We need the piece between a robot's forearm and its swivelling head, 2,000 a year. From the wrist centre, x forward, y left, z up:

- Rear: reducer output, face x = -242, spigot 176 x 3, twelve M10 on 156.
- Left: reducer, face y = 58, spigot 128 x 5, twelve M10 on 144.
- Right: bearing 72 x 9 from y = -49 to -58, in line with the left reducer; then a shaft seal 68 x 8.
- In the neck: bearing 47 x 7 from x = -77 to -84, and a 40 mm shaft behind it.
- Mitre gears sweep 119 across about the y axis; one has a 56 mm hub back to x = -67.
- The head swings 125° each way about the y axis. Its walls pass at y = -69 and 61; its front wall passes 74 from that axis as far as y = 18, then opens in a cone to 89 at y = 27, and stays at 89 to the left wall.
- Stop buffers, 20 across with M6 studs: x = -162, z = ±50.
- Zero gauge M8 at y = 96 in the rear flange; gauge notch at x = -133.5, y = 53.

Drive peaks: 3,060 Nm bending, 2,940 Nm twist, reversing. Oil inside.

Two bores cross at right angles here, one along the neck and one across the hub, and both must hold oil. I cast the piece in sand round one core and finish every seat by turning and milling.

The neck decides the material. It is about 100 across, and 68 inside where it clears the mitre gear's hub, so its section modulus there is about 77,000 mm³. The peaks give 40 MPa in bending and 19 MPa in shear, before any notch, and they reverse for years. Cast aluminium would have little fatigue margin left at the fillets; ductile iron has plenty.

The hub is milled to 124 inside where the teeth pass, about 2.5 clear, and keeps a wall of about 9 mm. It widens to 172 only at the left face, for the M10 threads. From y = -66 to 58 it clears both head walls by 3 mm, and the front wall by 3 mm too.

The right bearing's seat is bored in one holding with the left spigot, so the head turns on one axis. The buffers stand on flat floors in 25 mm pockets that are milled into the neck.

CAD program (CadQuery, mm):

```python
"""Wrist body."""

import math
import cadquery as cq


def polar(r, angle, x=0.0, y=0.0):
    return x + r * math.cos(math.radians(angle)), y + r * math.sin(math.radians(angle))


def ring(pcd, count, start=0.0):
    return [polar(pcd / 2, start + 360 * k / count) for k in range(count)]


ARM_LENGTH = 1200
STOCK = 3  # on cast faces that are machined
SEAT_PLAY = 0.12
N7 = -0.02  # seats of outer rings that are pressed; the others are H6, and slide
PITCH = {6: 1, 8: 1.25, 10: 1.5}
CLEAR = {10: 11}
EDGE, LEAD = 0.5, 0.8  # the chamfers at the mouths of the neck's and the hub's bores
WRIST_BUFFER = (20, 12, 6)
NOTCH_DEPTH, NOTCH_LENGTH = 1.5, 10
HOLDER_AXIS = 16
R4_OUT, R4_CARRIER, R4_CARRIER_AT = 70, 176, ring(156, 12, 15)
R5_CARRIER_AT = ring(144, 12, 15)
A4_SEAT = 888
HOLLOW_BEARINGS = (77, 398)
NECK_SEAT = A4_SEAT + R4_OUT - ARM_LENGTH
NECK_FLANGE = (196, NECK_SEAT - 3, NECK_SEAT + 24)  # across, back, front
NECK_ROWS = [(-230, -64, 64, -60, 60, 2.1), (-150, -56, 56, -55, 54, 2.5), (-80, -50, 50, -52, 54, 2.8), (-20, -49, 49, -52, 54, 2.8)]
HUB_R, HUB_FLANGE_R, HUB_Y, HUB_CORED, HUB_FLOOR = 71, 86, (-66, 30, 58), 118, -49
A4_GAUGE_R, A4_GAUGE_BOSS = 96, 20
NECK_COLLAR = 138  # the flange's front is faced down to this diameter
HUB_NICHE = (68, -72)  # cored room for the large bevel gear's hub, 5 clear of it
HUB_ROOM = (HUB_CORED + 2 * STOCK, 86)  # milled where that gear's teeth pass the wall
HUB_PILOT = (128, 6)
HUB_BEARING = (72 + N7, 9)  # bored in one holding with the pilot, so that the 6811 lies on the reducer's axis
HUB_SEAL_SEAT = (68, 8)
CHEEK_R = 119
A5_FLAT, A5_LAND = CHEEK_R - 1.5, 53


def section(x, a0, a1, b0, b1, power):
    """The outline at x: a0 to a1 in z, b0 to b1 toward -y; power 2 is an ellipse, 6 nearly square.

    The mould parts at z = 0.
    """
    middle, half, edges = (a0 + a1) / 2, (a1 - a0) / 2, []
    turns = [k * math.pi / 400 for k in range(401)]
    rise = [abs(math.sin(t)) ** (2 / power) if 0 < k < 400 else 0 for k, t in enumerate(turns)]
    for high in (b1, b0):
        lean = min(math.tan(math.radians(1.5)) * abs(high), 0.6 * half) * min(1, power - 1.99)
        fine = [
            cq.Vector(x, -high * r, middle + (half - lean * r) * math.copysign(abs(math.cos(t)) ** (2 / power), math.cos(t)))
            for t, r in zip(turns, rise)
        ]
        run = [0]
        for a, b in zip(fine, fine[1:]):
            run.append(run[-1] + (b - a).Length)
        points = [fine[0]]
        for k in range(1, 12):
            s = run[-1] * k / 12
            i = sum(length <= s for length in run) - 1
            points.append(fine[i] + (fine[i + 1] - fine[i]) * ((s - run[i]) / (run[i + 1] - run[i])))
        points.append(fine[-1])
        ways = [cq.Vector(0, -way * high, -lean).normalized() * (run[-1] / 12) for way in (1, -1)]
        edges.append(cq.Edge.makeSpline(points, tangents=ways, parameters=list(range(13)), scale=False))
    return cq.Wire.assembleEdges(edges)


def even(rows, count):
    """Rows at even steps, on curves that pass through the given ones and never overshoot them."""
    gaps = [math.hypot(b[0] - a[0], max(abs(v - u) for u, v in zip(a[1:5], b[1:5]))) for a, b in zip(rows, rows[1:])]
    rates = [[(v - u) / h for u, v in zip(a, b)] for a, b, h in zip(rows, rows[1:], gaps)]
    slopes = [rates[0], *([2 * p * q / (p + q) if p * q > 0 else 0 for p, q in zip(a, b)] for a, b in zip(rates, rates[1:])), rates[-1]]
    for i in range(count):
        s, k = i * sum(gaps) / (count - 1), 0
        while k < len(gaps) - 1 and s > gaps[k]:
            s, k = s - gaps[k], k + 1
        t, h = s / gaps[k], gaps[k]
        yield [(1 + 2 * t) * (1 - t) ** 2 * a + t * (1 - t) ** 2 * h * p + t * t * (3 - 2 * t) * b + t * t * (t - 1) * h * q
               for a, b, p, q in zip(rows[k], rows[k + 1], slopes[k], slopes[k + 1])]


def threads(face, d, depth):
    """Tapped holes at the points of a workplane; their cores are drilled two pitches deeper."""
    core = face.circle((d - PITCH[d]) / 2).extrude(-depth - 2 * PITCH[d])
    return face.circle(d / 2).extrude(-depth).union(core)


across, back, ahead = NECK_FLANGE
y0, y1, y2 = HUB_Y

# The casting: neck, flange with the gauge's boss, and hub
neck = cq.Workplane(obj=cq.Solid.makeLoft([section(*row) for row in even(NECK_ROWS, 20)]))

# The flange's cast front rises with the draft to a ridge on the parting
ridge = STOCK + across / 2 * math.tan(math.radians(1.2))
roof = (
    cq.Workplane("XZ", origin=(ahead, 0, 0))
    .polyline([(STOCK, -across / 2), (ridge, 0), (STOCK, across / 2), (40, across / 2), (40, -across / 2)])
    .close()
    .extrude(300, both=True)
)
boss = cq.Workplane("YZ", origin=(back, A4_GAUGE_R, 0)).circle(A4_GAUGE_BOSS / 2).extrude(ahead + 8 - back)
flange = (
    cq.Workplane("XY")
    .polyline([(back, 0), (back, across / 2), (ahead + 8, across / 2 - 4), (ahead + 8, 0)])
    .close()
    .revolve(360, (0, 0, 0), (1, 0, 0))
    .union(boss)
    .cut(roof)
)

hub = (
    cq.Workplane("XY")
    .polyline([
        (0, y0 - 8), (HUB_R - 9, y0 - 8), (HUB_R - 2, y0 + 4), (HUB_R, 0),
        (HUB_R - 1, y1 - 10), (HUB_FLANGE_R, y1), (HUB_FLANGE_R, y2), (0, y2),
    ])
    .close()
    .revolve(360, (0, 0, 0), (0, 1, 0))
    .cut(cq.Workplane("ZX", origin=(0, y0, 0)).circle(75).extrude(-12))
)

wrist = neck.union(flange).union(hub)

# The flange's front, faced round the collar
wrist = wrist.cut(
    cq.Workplane("YZ", origin=(ahead, 0, 0))
    .circle(A4_GAUGE_R + A4_GAUGE_BOSS / 2 + 1)
    .circle(NECK_COLLAR / 2)
    .extrude(8)
)

# Inside of the neck: reducer seat, hollow shaft's bearing, niche
seat_r = (R4_CARRIER + SEAT_PLAY) / 2
neck_inside = (
    cq.Workplane("XY")
    .polyline([
        (back, 0), (back, seat_r + EDGE), (back + EDGE, seat_r), (NECK_SEAT, seat_r),
        (NECK_SEAT, 25 + EDGE), (NECK_SEAT + EDGE, 25), (-87, 25),
        (-87, 23.5 + EDGE), (-87 + EDGE, 23.5), (-HOLLOW_BEARINGS[0], 23.5),
        (-HOLLOW_BEARINGS[0], 21.5 + EDGE), (-HOLLOW_BEARINGS[0] + EDGE, 21.5), (HUB_NICHE[1], 21.5),
        (HUB_NICHE[1], HUB_NICHE[0] / 2), (0, HUB_NICHE[0] / 2), (0, 0),
    ])
    .close()
    .revolve(360, (0, 0, 0), (1, 0, 0))
)

# Inside of the hub: pilot, gear room, bearing, seal seat
pilot_r, room_r, bearing_r, seal_r = (bore[0] / 2 for bore in (HUB_PILOT, HUB_ROOM, HUB_BEARING, HUB_SEAL_SEAT))
hub_inside = (
    cq.Workplane("XY")
    .polyline([
        (0, y2), (pilot_r + LEAD, y2), (pilot_r, y2 - LEAD), (pilot_r, y2 - HUB_PILOT[1]),
        (room_r, y2 - HUB_PILOT[1]), (room_r, y2 - HUB_ROOM[1]),
        (HUB_CORED / 2, y2 - HUB_ROOM[1]), (HUB_CORED / 2, HUB_FLOOR),
        (bearing_r + LEAD, HUB_FLOOR), (bearing_r, HUB_FLOOR - LEAD), (bearing_r, HUB_FLOOR - HUB_BEARING[1]),
        (seal_r, y0 + HUB_SEAL_SEAT[1]), (seal_r, y0 + LEAD), (seal_r + LEAD, y0), (0, y0),
    ])
    .close()
    .revolve(360, (0, 0, 0), (0, 1, 0))
)
wrist = wrist.cut(neck_inside).cut(hub_inside)

# Screws of the two reducers
neck_holes = cq.Workplane("YZ", origin=(NECK_SEAT, 0, 0)).pushPoints(R4_CARRIER_AT).circle(CLEAR[10] / 2).extrude(ahead - NECK_SEAT)
hub_threads = threads(cq.Workplane("ZX", origin=(0, y2, 0)).pushPoints(R5_CARRIER_AT), 10, 23.5)
wrist = wrist.cut(neck_holes).cut(hub_threads)

# Buffers on the neck: they meet the head at 125.5 degrees
buffer_face = cq.Workplane("XY", origin=(-162, 0, 59))
neck_buffer = threads(buffer_face, WRIST_BUFFER[2], 22).union(buffer_face.circle(25 / 2).extrude(-9))
wrist = wrist.cut(neck_buffer).cut(neck_buffer.mirror("XY"))

# The thread for a zero gauge, and the way for its pin through the rest of the wall
gauge_face = cq.Workplane("YZ", origin=(ahead, A4_GAUGE_R, 0))
wrist = wrist.cut(threads(gauge_face, 8, 10)).cut(gauge_face.circle(6 / 2).extrude(back - ahead))

# A 90 degree vee, and the flat that is milled on the raw casting round it
notch_at = (-A5_FLAT - HOLDER_AXIS, A5_LAND, 0)
notch_land = cq.Workplane("ZX", origin=notch_at).circle(24 / 2).extrude(12)
point = (
    cq.Workplane("ZY")
    .polyline([(0, -NOTCH_DEPTH), (NOTCH_DEPTH + 0.5, 0.5), (0, 0.5)])
    .close()
    .revolve(360, (0, 0, 0), (0, 1, 0))
)
notch = (
    cq.Workplane("ZY")
    .polyline([(0, -NOTCH_DEPTH), (NOTCH_DEPTH + 0.5, 0.5), (-NOTCH_DEPTH - 0.5, 0.5)])
    .close()
    .extrude(NOTCH_LENGTH / 2, both=True)
    .union(point.translate((-NOTCH_LENGTH / 2, 0, 0)))
    .union(point.translate((NOTCH_LENGTH / 2, 0, 0)))
    .translate(notch_at)
)
wrist = wrist.cut(notch_land).cut(notch)

result = wrist
```
